Push button on a trolley wheel's hub: pressing it toward the axle frees the wheel. Sizes are from the hub's inner face, along the axle, and from the axle's axis.

- It is fixed to a 2 mm steel plate at 36 to 38 mm. The plate's end stands 5.8 mm into the button and flares from 10 to 14 mm.
- At rest its base is 34.6 mm from the axis; after 2 mm of travel it stops on the hub.
- A spring, 5.6 mm across, pushes it out at 43.5 mm along the axle, and ends 40.4 mm from the axis.
- Between two spokes there is room 24 mm wide at 24 mm along, narrowing to 18 mm at 49 mm.
- It must be found and pressed by a wet thumb, with about 6 N.
- Mud, sun and hosing; 10,000 a year.

I mould the button straight over the plate's flared end, so the joint needs no screw and cannot pull off. Acetal is tough, takes up hardly any water and slides well if it rubs on a spoke. Plain acetal chalks and cracks in the sun, so it must be a UV-stabilised grade.

The outline fills the room between the spokes: 25 mm long, 23 mm wide at one end and 17.4 mm at the other. At 8 mm high it gives a thumb a broad face, with its top edge bevelled.

A solid block would sink, so two pockets, 5.8 mm deep, hollow it from below and leave a 2.2 mm top. Between them stands a 6 mm web with the plate in its middle, 2 mm of plastic on each side. The outer pocket also takes the spring, whose end rests on the pocket's floor at 40.4 mm. The base lands on the hub and ends the travel.

The part in CadQuery (millimetres):

```python
"""Release button."""

import math
import cadquery as cq

DRAFT = 1  # mouldings
LATCH_AT, LATCH_THICK, LATCH_WIDTH = 36, 2, 21
BUTTON_HIGH, BUTTON_SPAN, BUTTON_WIDTH = 8, (24, 49), 23
LATCH_TANG, LATCH_TIP = 12, BUTTON_HIGH - 2.2


def make_latch_tang():
    """Its dovetail holds the button."""
    tip, root, shoulder = LATCH_TANG / 2 + 1, LATCH_TANG / 2 - 1, LATCH_WIDTH / 2
    return (
        cq.Workplane("YZ", origin=(LATCH_AT, 0, 0))
        .polyline([
            (tip, LATCH_TIP), (root, 0), (shoulder, 0), (shoulder, -5),
            (-shoulder, -5), (-shoulder, 0), (-root, 0), (-tip, LATCH_TIP),
        ])
        .close()
        .extrude(LATCH_THICK)
        .edges("|X and >Z").fillet(0.6)
        .edges("|X")
        .edges(cq.selectors.BoxSelector(
            (LATCH_AT - 1, -root - 1, -1), (LATCH_AT + LATCH_THICK + 1, root + 1, 1)))
        .fillet(0.3)
    )


def button_face(inset, z):
    """The button's outline, moved inward by inset, at height z."""
    slant = 2.8 / (BUTTON_SPAN[1] - BUTTON_SPAN[0])
    x0, x1 = BUTTON_SPAN[0] + inset, BUTTON_SPAN[1] - inset
    y0, y1 = (
        BUTTON_WIDTH / 2 - slant * (x - BUTTON_SPAN[0]) - inset * math.hypot(1, slant)
        for x in (x0, x1)
    )
    return (
        cq.Sketch()
        .polygon([(x1, y1), (x0, y0), (x0, -y0), (x1, -y1), (x1, y1)])
        .vertices().fillet(3 - inset)
        .reset()
        .moved(cq.Location(cq.Vector(0, 0, z)))
    )


def pocket(x0, x1, width):
    opening = cq.Sketch().rect(x1 - x0, width).vertices().fillet(1.5).reset()
    return (
        cq.Workplane("XY", origin=((x0 + x1) / 2, 0, 0))
        .placeSketch(opening)
        .extrude(LATCH_TIP, taper=DRAFT)
    )


def button_blank():
    """x runs along the axle, from the hub's inner face; z runs away from the hub, from the button's base, 34.6 mm from the axle's axis."""
    return (
        cq.Workplane("XY")
        .placeSketch(
            button_face(0, 0),
            button_face(0.15, BUTTON_HIGH - 1),
            button_face(1.1, BUTTON_HIGH),
        )
        .loft(ruled=True)
        .cut(pocket(BUTTON_SPAN[0] + 2.2, LATCH_AT - 2, 16.4))
        .cut(pocket(LATCH_AT + LATCH_THICK + 2, BUTTON_SPAN[1] - 2, 12))
    )


result = button_blank().cut(make_latch_tang())
```
